Above its top tray, a serving robot's column carries a loudspeaker and meets a sloping screen housing. The front skin here is to be designed, 2,000 a year. Heights are from the tray's underside; y = 0 is the front face of the metal spine, positive to the rear.

- Column outline, set by the tray round it: 135 mm wide, front at y −21, bowed to a 450 mm radius. The tray's collar ends at 26. The next front skin, below, ends at 8. The rear skin begins at y 14.
- The screen housing's back leans 40° from vertical, and crosses the column's front at about 195.
- M4 threads in the spine: x ±57, at 18 and 152.
- Loudspeaker: 40 mm square, holes 33 mm apart, centred at 176, facing forward.
- Three sensors, 45 mm apart on one 102 × 18 mm board with holes 45 mm apart, watch the tray from 54. They stand 1 mm high, and need a 1 mm dark pane 0.5 mm before them.
- Guests may press on it with 100 N.

Sound, sensing and a sloping end all have to fit one visible face, which suits an injection moulding. ABS, 2.5 mm thick, is drawn straight forward out of the tool.

The top is cut parallel to the housing's back with a 0.4 mm gap, so it climbs from 194 at the front to 236 at the rear seam.

The loudspeaker sits on four bosses behind a grille of 2.6 mm slots at 5.4 mm pitch. The slots stand in three groups of five, four and five rows, with two narrow uprights between them, and open about 1,100 mm² in all. The bars lie 0.2 mm under the skin.

A guest's 100 N from a fingertip sets the bars' depth. Kept within the wall, the three middle bars would be 2.8 mm high, 2.1 mm deep and 52 mm long; with 33 N on each they would reach 33 × 52 / 8 / 2.06 = about 105 MPa, and ABS yields at about 40. So the bars and uprights run back to one flat face, 7 mm deep at the middle, with 0.5° of draft: even held only at the grille's ends, 99 mm apart, the bars see 33 × 99 / 4 / 22 = about 37 MPa. The uprights, and a frame 1.5 mm thick behind the wall round the grille, share the load with the wall. Between the uprights the bars give about 0.5 mm; they end 1.1 mm before the loudspeaker's rim, which hangs on the same wall.

One pair of screws is low, behind the tray's collar. The second, at 152, holds the part near the loudspeaker, where nothing else would steady it.

For the sensors there are three flared windows, 10 × 5 mm, with a flat seat behind them for one pane. Two more bosses set the board 2.5 mm behind that seat.

The model, in build123d:

```python
"""Neck panel. z = 0 is the tray's underside; the spine's front face, the brief's y = 0, lies at y = 146.
TRAY_Z, NECK_SCREW_Z, GRILLE_Z, SPEAKER_Z and HEAD_Z are heights from the floor, which lies 938 under this tray."""

import math
from build123d import *

X, Y, Z = Vector(1, 0, 0), Vector(0, 1, 0), Vector(0, 0, 1)
SIDES = (-1, 1)  # left and right; in a screw pattern, lower and upper too
CLEAR = {3: 3.4, 4: 4.5, 5: 5.5, 6: 6.6}  # clearance holes, ISO 273 medium
PILOT_D, PILOT_L, BOSS_D = 2.3, 7, 6  # for 2.9 screws that cut their own thread
SHORT_PILOT_L = 5.2  # under the sensor boards
DRAFT = 1
SEAM = 0.4
SCREW_BORE = 9.5
SENSOR_H = 1
PANE_GAP = 0.5
PANE_T = 1
TRAY_Z, TRAY_PITCH, TRAYS = 358, 290, 3
COLUMN_HALF, COLUMN_FRONT, COLUMN_BOW, COLUMN_WALL = 67.5, 125, 450, 2.5
COLUMN_SEAM, COLUMN_BACK, COLUMN_FRONT_R, COLUMN_BACK_R = 160, 208, 7, 14
PANEL_FOOT = 8
PANEL_SCREW_Z = 18
PANEL_SEAT_Y = 132
PANEL_SCREW_X, NECK_SCREW_Z = 57, 1090
WINDOW_W, WINDOW_H, WINDOW_PITCH, WINDOW_Z = 10, 5, 45, 54
STRIP_Y, STRIP_L, STRIP_W, STRIP_R, SHELF_SCREW_X = 129.5, 104, 12, 2, 22.5
SHELF_BOARD_Y = STRIP_Y + PANE_T + PANE_GAP + SENSOR_H
GRILLE_Z, GRILLE_PITCH, GRILLE_SLOT = 1106, 5.4, 2.6
GRILLE_SPANS, GRILLE_ROWS = [(-49.5, -32), (-30, 22), (24, 49.5)], (5, 4, 5)
GRILLE_SUNK = 0.2  # the bars lie just under the skin
GRILLE_BACK, GRILLE_FRAME, GRILLE_DRAFT = 132.2, 1.5, 0.5  # the bars run back to here, 7 deep at the middle, to bear a fingertip; the loudspeaker's rim is 1.1 behind
SPEAKER_Y, SPEAKER_Z, SPEAKER_PITCH = 134.5, 1114, 33
SPINE_Y0 = 146
HEAD_T = 37
HEAD_LEAN = 40
HEAD_Y = 154.5
HEAD_Z = 1225.5
TRAY_LEVELS = [TRAY_Z + k * TRAY_PITCH for k in range(TRAYS)]
HEAD_PLANE = Plane((0, HEAD_Y, HEAD_Z), x_dir=X, z_dir=(0, -math.cos(math.radians(HEAD_LEAN)), math.sin(math.radians(HEAD_LEAN))))


def grid(at, across, along):
    """The corners of a screw pattern about a point; two, if it has no length."""
    return [(at[0] + s * across / 2, at[1] + e * along / 2) for s in SIDES for e in (SIDES if along else (0,))]


def tan(degrees):
    return math.tan(math.radians(degrees))


def rounded(points, closed=True):
    """Lines through corners (x, y), with an arc at each corner (x, y, radius)."""
    spots, corners = [Vector(p[0], p[1]) for p in points], []
    for k, (p, here) in enumerate(zip(points, spots)):
        if len(p) < 3:
            corners.append((here, None, here))
            continue
        back, on = (spots[k - 1] - here).normalized(), (spots[(k + 1) % len(spots)] - here).normalized()
        half = math.radians(back.get_angle(on)) / 2
        reach = p[2] / math.tan(half)
        corners.append((here + back * reach, here + (back + on).normalized() * (p[2] / math.sin(half) - p[2]), here + on * reach))
    edges = []
    for k, (start, middle, end) in enumerate(corners):
        following = corners[(k + 1) % len(corners)][0]
        if middle is not None:
            edges.append(Edge.make_three_point_arc(start, middle, end))
        if (closed or k < len(corners) - 1) and (following - end).length > 1e-6:
            edges.append(Edge.make_line(end, following))
    return edges


def shape(points, plane=Plane.XY):
    """A face with these corners, which looks along the plane's normal."""
    face = Face(Wire(rounded(points)))
    return plane * (face if face.normal_at().Z > 0 else -face)


def both_sides(points):
    """The corners of a right half, and then those of its mirror image."""
    return [*points, *((-p[0], *p[1:]) for p in reversed(points))]


def box_corners(x0, x1, y0, y1, r=0):
    return [(x, y, r) if r else (x, y) for x, y in ((x0, y0), (x1, y0), (x1, y1), (x0, y1))]


def facing(at, way):
    """A plane at that point, which looks that way; its x is the product's, where it can be."""
    return Plane(at, x_dir=Y if abs(Vector(way).X) > 0.9 else X, z_dir=way)


def prism(face, length, draft=0):
    way = face.normal_at() * length
    return Solid.extrude_taper(face, way, draft) if draft else Solid.extrude(face, way)


def pad(at, way, w, h, r, length, draft=0):
    """A block with round corners, which narrows by its draft as it runs that way."""
    return prism(shape(box_corners(-w / 2, w / 2, -h / 2, h / 2, r), facing(at, way)), length, draft)


def peg(at, way, d, length, draft=0):
    """A round boss or hole, which narrows by its draft as it runs that way."""
    if draft:
        return Solid.make_cone(d / 2, d / 2 - length * tan(draft), length, facing(at, way))
    return Solid.make_cylinder(d / 2, length, facing(at, way))


def block(x0, x1, y0, y1, z0, z1):
    return Solid.make_box(abs(x1 - x0), abs(y1 - y0), abs(z1 - z0), Plane((min(x0, x1), min(y0, y1), min(z0, z1))))


def across(points, half=300, x=0):
    """A side view, with corners (y, z), drawn out across the product."""
    return prism(shape(points, Plane.YZ.offset(x - half)), 2 * half)


def column_section(side, depth, z=0, past=0.0):
    """The front (-1) or back (1) of the column's section, that deep under its skin; it runs past the seam."""
    apex, corner = (COLUMN_FRONT, COLUMN_FRONT_R) if side < 0 else (COLUMN_BACK, COLUMN_BACK_R)
    half = COLUMN_HALF - depth
    with BuildSketch() as face:
        add(shape(both_sides([(half + past * tan(1.5), COLUMN_SEAM - side * past), (half - 60 * tan(1.5), COLUMN_SEAM + side * 60)])))
        with Locations((0, apex - side * COLUMN_BOW)):
            Circle(COLUMN_BOW - depth, mode=Mode.INTERSECT)
        fillet([v for v in face.vertices() if abs(v.Y - COLUMN_SEAM) > past + 1], corner - depth)
    return Pos(0, 0, z) * face.face()


def column_body(side, depth, z0, z1, past=0.0):
    return Solid.extrude(column_section(side, depth, z0, past), Z * (z1 - z0))


def column_shell(side, z0, z1):
    with BuildPart() as shell:
        add(column_body(side, 0, z0, z1, -SEAM / 2))
        add(column_body(side, COLUMN_WALL, z0 - 1, z1 + 1, 1), mode=Mode.SUBTRACT)
    return shell.part


def under_skin(tools, side=-1):
    """Bosses, cut off inside the column's wall."""
    return [tool & column_body(side, 1, -100, 1300, 5) for tool in tools]


def panel_bores(heights):
    bores = [peg((s * PANEL_SCREW_X, PANEL_SEAT_Y, z), -Y, SCREW_BORE, 10, -DRAFT) for s in SIDES for z in heights]
    return bores + [peg((s * PANEL_SCREW_X, SPINE_Y0, z), -Y, CLEAR[4], 16, -0.6) for s in SIDES for z in heights]


def windows(wall):
    """The three windows of a panel, or the collars that lead them in to the strip."""
    return [pad((k * WINDOW_PITCH, STRIP_Y, WINDOW_Z), -Y, WINDOW_W + 2 * wall, WINDOW_H + 2 * wall, WINDOW_H / 2 + wall, 10, -DRAFT) for k in (-1, 0, 1)]


def past_panel(z, way):
    """All that lies below (-1) or above (1) a panel's end, which has draft."""
    return across([(COLUMN_FRONT - 5, z + 20 * way), (COLUMN_SEAM, z + 20 * way), (COLUMN_SEAM, z - 0.05 * way), (COLUMN_FRONT - 5, z - 0.5 * way)])


def face_panel(top, heights):
    """A front panel of the column, from the lower edge of its tray: three windows, and bosses for its screws and its sensor board."""
    with BuildPart() as panel:
        add(column_shell(-1, PANEL_FOOT, top))
        add(past_panel(PANEL_FOOT, -1), mode=Mode.SUBTRACT)
        for z in heights:
            for s in SIDES:
                add(under_skin([peg((s * PANEL_SCREW_X, PANEL_SEAT_Y + 2, z), -Y, SCREW_BORE + 3.5, 12, -DRAFT)]))
                add(peg((s * PANEL_SCREW_X, SPINE_Y0, z), -Y, 8, SPINE_Y0 - PANEL_SEAT_Y - 1, -0.6))
        add(under_skin(windows(1.4)))  # collars, and the strip's flat seat
        add(pad((0, STRIP_Y, WINDOW_Z), Y, STRIP_L + 1, STRIP_W + 1, STRIP_R, 3, -DRAFT), mode=Mode.SUBTRACT)
        add(under_skin([peg((s * SHELF_SCREW_X, SHELF_BOARD_Y, WINDOW_Z), -Y, BOSS_D, 12, -DRAFT) for s in SIDES]))
        add([peg((s * SHELF_SCREW_X, SHELF_BOARD_Y, WINDOW_Z), -Y, PILOT_D, SHORT_PILOT_L) for s in SIDES], mode=Mode.SUBTRACT)
        for bore in panel_bores(heights):
            add(bore, mode=Mode.SUBTRACT)
        add(windows(0), mode=Mode.SUBTRACT)
    return panel.part


def under_head(z=0):
    """All that lies on the head's side of its back."""
    return Pos(0, 0, -z) * (HEAD_PLANE * block(-200, 200, -300, 300, -HEAD_T - SEAM, 300))


def grille_body(foot):
    """The depth behind the grille, before its slots are cut: bars, uprights and a frame round them. The middle group is a row lower."""
    (a, b), edge = GRILLE_SPANS[1], GRILLE_SLOT / 2 + GRILLE_FRAME
    low, (high, step) = foot - edge, [foot + (rows - 1) * GRILLE_PITCH + edge for rows in GRILLE_ROWS[:2]]
    with BuildPart() as body:
        add(under_skin([pad((0, GRILLE_BACK, (low + high) / 2), -Y, 2 * (GRILLE_SPANS[-1][1] + GRILLE_FRAME), high - low, 1, 12, -GRILLE_DRAFT)]))
        add(pad(((a + b) / 2, GRILLE_BACK + 1, step + 10), -Y, b - a, 20, 1, 12, GRILLE_DRAFT), mode=Mode.SUBTRACT)
    return body.part


level = TRAY_LEVELS[-1]
foot = GRILLE_Z - level
with BuildPart() as panel:
    add(face_panel(HEAD_Z - level, [PANEL_SCREW_Z, NECK_SCREW_Z - level]))
    add(grille_body(foot))
    for (a, b), rows in zip(GRILLE_SPANS, GRILLE_ROWS):
        add([pad(((a + b) / 2, COLUMN_FRONT - 1, foot + k * GRILLE_PITCH), Y, b - a, GRILLE_SLOT, GRILLE_SLOT / 2, 10, -GRILLE_DRAFT) for k in range(rows)], mode=Mode.SUBTRACT)
        bars = block(a + 2, b - 2, COLUMN_FRONT - 1, COLUMN_FRONT + 8, foot, foot + (rows - 1) * GRILLE_PITCH)
        add([bars - column_body(-1, GRILLE_SUNK, 0, 300)], mode=Mode.SUBTRACT)
    speaker = grid((0, SPEAKER_Z - level), SPEAKER_PITCH, SPEAKER_PITCH)
    add(under_skin([peg((x, SPEAKER_Y, z), -Y, BOSS_D - 0.6, 12, -0.6) for x, z in speaker]))
    add([peg((x, SPEAKER_Y, z), -Y, PILOT_D, PILOT_L + 0.8) for x, z in speaker], mode=Mode.SUBTRACT)
    add(under_head(level), mode=Mode.SUBTRACT)

result = panel.part
```
